At the elbow end of a robot's upper arm there is a round opening, through which fitters reach the joint's screws and a cable connector. Please design its lid.

The arm's face there is flat and 100 across. The opening is 68 across. Three M3 threads, 7 deep, lie evenly on an 82 circle, one of them toward the arm's long axis. The connector ends 29 below the face, so the lid has room inside.

The lid carries no working load, but people stand near the arm, and it may be bumped or brush a wall. It must keep out falling gypsum dust without a seal, look like part of the arm, and come off with one key. We build 20 arms a year with one lid each.

One small lid per arm, 20 a year, isn't worth a mould. I print it in PA12 powder and paint it to match the arm.

It is a low dome, 98 mm across and 10 high. That leaves 1 mm of the arm's face showing all round, so a slight misfit doesn't overhang, and a bump slides off. The wall is about 3 mm.

A ring under the dome, 66 mm across, reaches 3 mm into the opening with 1 mm of play. It places the lid before the screws go in, and dust has to turn a corner to get past.

Three bosses hold the M3 × 8 screws. The heads sit in 7 mm pockets on a 2 mm floor, and 6 mm of thread engages. The dome is low there, so the heads stand about 1 mm proud on their outer side.

The model, in CadQuery:

```python
"""Elbow cover."""

import cadquery as cq

CLEAR = {3: 3.4, 4: 4.5, 5: 5.5, 6: 6.6, 8: 9, 12: 13.5}
CAP_HEAD = {3: 5.5, 4: 7, 5: 8.5, 6: 10, 8: 13, 12: 18}  # ISO 4762
LEAD = 0.5  # lead-in chamfer
DOME = [(1, 0.08), (0.93, 0.33), (0.7, 0.67), (0.35, 0.92), (0, 1)]  # radius and height of caps and covers
CAP_M = 3
COVER_WALL = 2.5
UPPER_HUB = [(72, 164), (70, 191), (62, 212), (50, 224)]
COVER_LAND, COVER_DOME = 16, 10


def bores(holes_r, d, z0, z1):
    """Three round holes (or bosses) on a circle, between two heights."""
    return (
        cq.Workplane("XY", origin=(0, 0, z0))
        .polarArray(holes_r, 90, 360, 3)
        .circle(d / 2)
        .extrude(z1 - z0)
    )


def under_skin(r, height):
    """A cover's inside up to 1 under its skin, where its bosses and its lip end."""
    skin = [(a * r - 1 if a else 0, b * height - 1) for a, b in DOME]
    return (
        cq.Workplane("XZ")
        .moveTo(0, -3)
        .lineTo(r - 1, -3)
        .lineTo(*skin[0])
        .spline(skin[1:], includeCurrent=True)
        .close()
        .revolve(360, (0, 0, 0), (0, 1, 0))
    )


def domed(r, height, holes_r, way):
    """A cover on z = 0 with sunk screw bosses, and a lip that centres it in the opening of radius way."""
    outside = [(a * r, b * height) for a, b in DOME]
    inside = [(a * (r - COVER_WALL), b * height - COVER_WALL - 0.5) for a, b in DOME[1:]]
    cover = (
        cq.Workplane("XZ")
        .moveTo(r, 0)
        .lineTo(*outside[0])
        .spline(outside[1:], includeCurrent=True)
        .lineTo(*inside[-1])
        .spline(inside[-2::-1], includeCurrent=True)
        .lineTo(inside[0][0], 0)
        .close()
        .revolve(360, (0, 0, 0), (0, 1, 0))
    )
    lip = (
        cq.Workplane("XZ")
        .polyline([
            (way - 3, -3),
            (way - 1 - LEAD, -3),
            (way - 1, -3 + LEAD),
            (way - 1, height),
            (way - 3, height),
        ])
        .close()
        .revolve(360, (0, 0, 0), (0, 1, 0))
    )
    fittings = lip.union(bores(holes_r, CAP_HEAD[CAP_M] + 6, 0, height)).intersect(under_skin(r, height))
    return (
        cover.union(fittings)
        .cut(bores(holes_r, CLEAR[CAP_M], -1, height))
        .cut(bores(holes_r, CAP_HEAD[CAP_M] + 1.5, 2, height))
    )


r = UPPER_HUB[-1][0]

result = domed(r - 1, COVER_DOME, r - COVER_LAND / 2 - 1, r - COVER_LAND)
```
